The fixed part of a small outrunner motor, hung under a drone's deck; 6,000 a year. Depths are in mm below the deck's underside.

- Four M2 screws on a 12 circle come down 3 into the base.
- Two bearings, 3 x 7 x 3, bonded in: one from 2.5 to 5.5, one from 8.4 to 11.4. A spacer, 5.9 across, sets their distance and needs centring until the shaft comes.
- The shaft's end screw, head 3.8 across, lies at 0.5 to 2.5 and is reached from above.
- Wound stator, bonded on: bore 8.64, from 6.1 to 10.1. Its windings rise to 4.7.
- The spinning bell, 25.2 across, rises to 5.8.
- Three 1.3 leads leave together, midway between two screws.

Thrust is 5.8 N upward and torque up to 0.06 N m. Air should pass through the motor; from 6 off its axis outward, the deck is open above the three gaps between screws that have no leads.

Bearings and stator must share one axis, so the base is turned from 7075-T6 bar, then milled for threads and openings, and anodised.

A tube 8.6 mm across carries the stator outside, against a 9.6 mm shoulder, and the bearings inside. The seats are bored 7.03 mm for retaining compound, which leaves 0.8 mm of wall. The 6.2 mm step between them centres the spacer. The upper seat lies 0.05 mm below its bearing, so the spacer sets the distance and the end screw loads no ball. At 0.06 N m the stator's bond sees 14 N over 108 mm², or 0.13 MPa.

The flange is 4.4 mm thick, 0.3 mm above the windings, and threaded right through. It is 23.6 mm across at the bottom and narrows upward in a hollow curve. Between the screws are three curved air windows and one 4.4 mm slot, wide enough for the three leads side by side.

CAD program (CadQuery, mm):

```python
"""Motor base, as it hangs: z runs up from the ground under the drone, and the deck's underside is at PLATE_Z."""

import math
import cadquery as cq

PLATE_Z = 29
M2 = 2
MOTOR_PCD = 12
BASE_TOP_D, BASE_D, BASE_Z = 18.8, 23.6, 24.6
TUBE_D, TUBE_Z, SHOULDER_D, STEP_D = 8.6, 17.6, 9.6, 6.2
BEARING_D = 7
BEARING_W = 3
UPPER_BEARING_Z = 23.5
BASE_WINDOW_R, BASE_WINDOW_W, BASE_WINDOW_ARC, LEAD_SLOT_W = 7.1, 2.2, 22, 4.4
STATOR_H = 4
STATOR_Z = 18.9
GLUE_GAP = 0.03
UPPER_SEAT_Z = UPPER_BEARING_Z - 0.05  # the upper outer ring is bonded where the spacer puts it, so that the end screw loads no ball


def polar(r, angle, x=0, y=0):
    return x + r * math.cos(math.radians(angle)), y + r * math.sin(math.radians(angle))


BASE_COVE, BASE_LAND, LEAD_IN = 9, 0.4, 0.2
BASE_WINDOWS = (135, 225, 315)
LEAD_SLOT_R = 7.6


def base_window(angle):
    start, end = angle - BASE_WINDOW_ARC / 2, angle + BASE_WINDOW_ARC / 2
    r = BASE_WINDOW_W / 2
    inner, outer = BASE_WINDOW_R - r, BASE_WINDOW_R + r
    return (
        cq.Workplane("XY", origin=(0, 0, BASE_Z))
        .moveTo(*polar(outer, start))
        .threePointArc(polar(outer, angle), polar(outer, end))
        .threePointArc(polar(r, end + 90, *polar(BASE_WINDOW_R, end)), polar(inner, end))
        .threePointArc(polar(inner, angle), polar(inner, start))
        .threePointArc(polar(r, start - 90, *polar(BASE_WINDOW_R, start)), polar(outer, start))
        .close()
        .extrude(PLATE_Z - BASE_Z)
    )


def lead_slot():
    return (
        cq.Workplane("XY", origin=(0, 0, BASE_Z))
        .pushPoints([polar(LEAD_SLOT_R + 3, 45)])
        .slot2D(6 + LEAD_SLOT_W, LEAD_SLOT_W, 45)
        .extrude(PLATE_Z - BASE_Z)
    )


bore, step, seat_z = (BEARING_D + GLUE_GAP) / 2, STEP_D / 2, STATOR_Z + STATOR_H
base = (
    cq.Workplane("XZ")
    .moveTo(BASE_D / 2, BASE_Z + BASE_LAND)
    .radiusArc((BASE_TOP_D / 2 + 0.3, PLATE_Z - 0.4), BASE_COVE)
    .lineTo(BASE_TOP_D / 2 - 0.2, PLATE_Z)
    .lineTo(bore + LEAD_IN, PLATE_Z)
    .lineTo(bore, PLATE_Z - LEAD_IN)
    .lineTo(bore, UPPER_SEAT_Z)
    .lineTo(step, UPPER_SEAT_Z)
    .lineTo(step, TUBE_Z + BEARING_W)
    .lineTo(bore, TUBE_Z + BEARING_W)
    .lineTo(bore, TUBE_Z + LEAD_IN)
    .lineTo(bore + LEAD_IN, TUBE_Z)
    .lineTo(TUBE_D / 2 - LEAD_IN, TUBE_Z)
    .lineTo(TUBE_D / 2, TUBE_Z + LEAD_IN)
    .lineTo(TUBE_D / 2, seat_z)
    .lineTo(SHOULDER_D / 2, seat_z)
    .lineTo(SHOULDER_D / 2, BASE_Z)
    .lineTo(BASE_D / 2, BASE_Z)
    .close()
    .revolve(360, (0, 0, 0), (0, 1, 0))
)
screw_holes = (
    cq.Workplane("XY", origin=(0, 0, BASE_Z))
    .polarArray(MOTOR_PCD / 2, 0, 360, 4)
    .circle(M2 / 2)
    .extrude(PLATE_Z - BASE_Z)
)
base = base.cut(screw_holes)
for angle in BASE_WINDOWS:
    base = base.cut(base_window(angle))
base = base.cut(lead_slot())

result = base
```
